A gas fill valve passes through the bottom of a sealed breaker pole, with its head inside. This nut clamps it from outside and should not be reachable while the valve's cap is on.

- Thread M14×1 on the valve's shank.
- It bears on a 3 mm steel plate and clamps that plate and a 4.5 mm aluminium floor against the valve's head.
- The cap's washer, 22 mm across with a 14.5 bore, lies on its outer face. That face must stand 4.5 mm off the plate, or the cap's seal will not close properly.
- A vent opening starts 23 mm from the valve's axis and must stay clear.
- Gas pressure pulls nothing on the nut; it sees only its own clamping and the cap's.
- 3,000 a year.

A hexagon nut could be undone with the cap in place, so this one is round and is turned by a pin spanner. Its two holes, 2.5 mm wide and 3 deep, lie at radius 9.6. They end at 10.85 mm, just inside the washer's 11 mm, so the fitted cap hides them.

The nut is turned from brass, as nothing loads it heavily, and then drilled and tumbled. At 26 mm across it stands 2 mm beyond the washer all round and stays 10 mm from the vent. The height is the 4.5 mm that the cap needs, which gives about four turns of the fine thread. The holes stop 1.5 mm short of the plate side, so the bearing face stays whole. The outer edge has a 0.8 mm chamfer.

CAD program (CadQuery, mm):

```python
"""Valve nut."""

import cadquery as cq

NUT_D = 26
NUT_H = 4.5
NUT_CHAMFER = 0.8
NUT_PIN_D, NUT_PIN_R, NUT_PIN_DEPTH = 2.5, 9.6, 3  # for a pin spanner, under the cap's washer
VALVE_THREAD = 14


nut = (
    cq.Workplane("XY")
    .circle(NUT_D / 2)
    .extrude(NUT_H)
    .faces(">Z")
    .edges()
    .chamfer(NUT_CHAMFER)
    .faces(">Z")
    .workplane(origin=(0, 0, NUT_H))
    .hole(VALVE_THREAD)
    .pushPoints([(NUT_PIN_R, 0), (-NUT_PIN_R, 0)])
    .hole(NUT_PIN_D, NUT_PIN_DEPTH)
)

result = nut
```
